- In a robot's spring balancer, this piece passes the force of four nested compression springs to a pull rod. Datum: the balancer's pivot, x along the rod toward the arm.
- The springs end at x −128. Outside diameters 286, 233, 186 and 148 mm; the smallest is 122 inside. At full stroke they push 16.2, 11.7, 7.3 and 4.9 kN, largest first.
- Pull rod: Ø54.94, end face at x −86, with four M12 threads on Ø31.
- Housing bore Ø294. A fixed plate stands at x −150, with a recess of Ø100, 27 mm deep, in its middle. A fixed guide sleeve begins at x 215.
- Stroke: 3 mm toward the plate, 240 mm toward the arm.
- Dry, enclosed. 2,000 a year.

The piece is a round flange with a hub, so it is turned from C45. Nothing here needs hardening.

The space behind the springs sets the flange: 22 mm to the fixed plate, less 3 mm of travel. At 18 mm thick it keeps 1 mm clear. The springs bend it round its Ø116 hub with 1,994 N m in all: 6 × 1,994,000 / (π × 116 × 18²) = 101 MPa, which C45 bears easily. Its 286 mm diameter backs the whole outer spring and leaves 4 mm to the bore.

The hub centres the smallest spring with 3 mm to spare all round, then narrows to 90 mm. It ends at x −66, and so stops 41 mm short of the guide sleeve at full stroke.

A socket of Ø55, 20 mm deep, centres the rod. Four M12 screws pass through from behind in 13.5 mm holes, with their heads in the plate's recess, and carry about 10 kN each.

CAD program (CadQuery, mm):

```python
"""Piston, drawn along z: its z is the brief's x, measured from the balancer's pivot."""

import cadquery as cq

M12_CLEAR = 13.5  # ISO 273 holes
LEAD_IN = 0.6
ROD_BUSH_BORE = 55
CAN_REAR = -150
SPRING_REAR = -128
ROD_REAR = -86
PISTON_BOLTS_D = 31
PISTON_REAR = CAN_REAR + 4
BOSS_FRONT = -104
PISTON_FRONT = -66

result = (
    cq.Workplane("XY", origin=(0, 0, PISTON_REAR))
    .circle(286 / 2)
    .extrude(SPRING_REAR - PISTON_REAR)
    .edges("%CIRCLE")
    .chamfer(LEAD_IN)
    # stepped boss
    .faces(">Z")
    .workplane(origin=(0, 0, 0))
    .circle(116 / 2)
    .extrude(BOSS_FRONT - SPRING_REAR)
    .faces(">Z")
    .edges()
    .chamfer(LEAD_IN)
    .faces(">Z")
    .workplane(origin=(0, 0, 0))
    .circle(90 / 2)
    .extrude(PISTON_FRONT - BOSS_FRONT)
    # seat of the rod bush
    .faces(">Z")
    .workplane(origin=(0, 0, 0))
    .hole(ROD_BUSH_BORE, PISTON_FRONT - ROD_REAR)
    .faces(">Z")
    .edges()
    .chamfer(LEAD_IN)
    # bolt holes
    .faces("<Z")
    .workplane(origin=(0, 0, 0))
    .polarArray(PISTON_BOLTS_D / 2, 45, 360, 4)
    .hole(M12_CLEAR)
)
```
